- Closes the small cable box on the back of a vehicle's drive motor, against dust and mop water.
- The box's mouth is 37 mm square outside, its room 30 mm square. M3 threads, 8 deep, stand in its corners on a 28 mm square. A flat gasket, 0.4 mm when squeezed, lies between.
- A ribbon cable inside bends up to 6 mm above the mouth.
- One 5 mm round cable leaves sideways, through the middle of one side. Its rubber grommet snaps into an 8 mm hole in a 2.5 mm wall and has a 10.5 mm flange outside.
- Height available above the mouth: 20 mm.
- It is opened for repairs, and the screw heads should not stand proud. 400 a year.

The cable sets the height. The grommet's hole is centred 7.5 mm up, so its flange clears the gasket edge by 2.25 mm. The lid is 16.5 high with 14 inside, well over the ribbon's bend.

Sides and top are 2.5 mm, the wall the grommet is made for. The lid is 35 mm square, 1 mm inside the box's edge all round.

Four corner posts carry the screws down to the gasket, so tightening does not bow the top. Each corner is cut down 3.5 mm and left open to both sides, which sinks the 3 mm high heads and lets water run off. Between this recess and the room 1.9 mm remain. An M3 x 20 screw then has 20 - 13 - 0.4 = 6.6 mm of thread in the box.

At 400 a year a casting or moulding tool is hard to repay for so small a part. It is milled from square aluminium bar, 6061-T6, and anodised.

CAD program (build123d, mm):

```python
"""Box lid."""

from build123d import *

CLEARANCE = {2: 2.2, 3: 3.4, 4: 4.5, 5: 5.5, 8: 9}
EDGE = 0.5
BOX_ROOM = 30
BOX_CORNER = 2.7
LID_WIDTH = 35
LID_HEIGHT = 16.5
LID_CORNER = 2
LID_WALL = 2.5
LID_POST_R = 5.5
LID_SCREW = 3
LID_SCREW_PITCH = 28
LID_SINK_R = 3.6
LID_SINK = 3.5
BUSH_D = 8
BUSH_HEIGHT = 7.5
LID_SCREW_AT = [(i * LID_SCREW_PITCH / 2, j * LID_SCREW_PITCH / 2) for i, j in ((1, 1), (-1, 1), (-1, -1), (1, -1))]


def box_room(post_r):
    """The room in the box or its lid, between the four screw posts."""
    with BuildSketch() as room:
        Rectangle(BOX_ROOM, BOX_ROOM)
        with Locations(*LID_SCREW_AT):
            Circle(post_r, mode=Mode.SUBTRACT)
        fillet(vertices().filter_by(lambda v: max(abs(v.X), abs(v.Y)) > BOX_ROOM / 2 - 0.01), BOX_CORNER)
    return room.sketch


def lid_outline():
    with BuildSketch() as outline:
        RectangleRounded(LID_WIDTH, LID_WIDTH, LID_CORNER)
    return outline.sketch


def lid_recess():
    """The recess for a screw's head, open to both sides of its corner."""
    with BuildSketch() as recess:
        with Locations((LID_SCREW_PITCH / 2 - LID_SINK_R, LID_SCREW_PITCH / 2 - LID_SINK_R)):
            RectangleRounded(3.5 * LID_SINK_R, 3.5 * LID_SINK_R, LID_SINK_R, align=Align.MIN)
    return recess.sketch


with BuildPart() as lid:
    extrude(lid_outline(), LID_HEIGHT)
    chamfer(edges().group_by(Axis.Z)[-1], EDGE)
    extrude(box_room(LID_POST_R), LID_HEIGHT - LID_WALL, mode=Mode.SUBTRACT)
    with BuildSketch(Plane.XY.offset(LID_HEIGHT)):
        with PolarLocations(0, len(LID_SCREW_AT)):
            add(lid_recess())
    extrude(amount=-LID_SINK, mode=Mode.SUBTRACT)
    with Locations(*LID_SCREW_AT):
        Hole(CLEARANCE[LID_SCREW] / 2)
    with BuildSketch(Plane.XZ):
        with Locations((0, BUSH_HEIGHT)):
            Circle(BUSH_D / 2)
    extrude(amount=-LID_WIDTH, mode=Mode.SUBTRACT)

result = lid.part
```
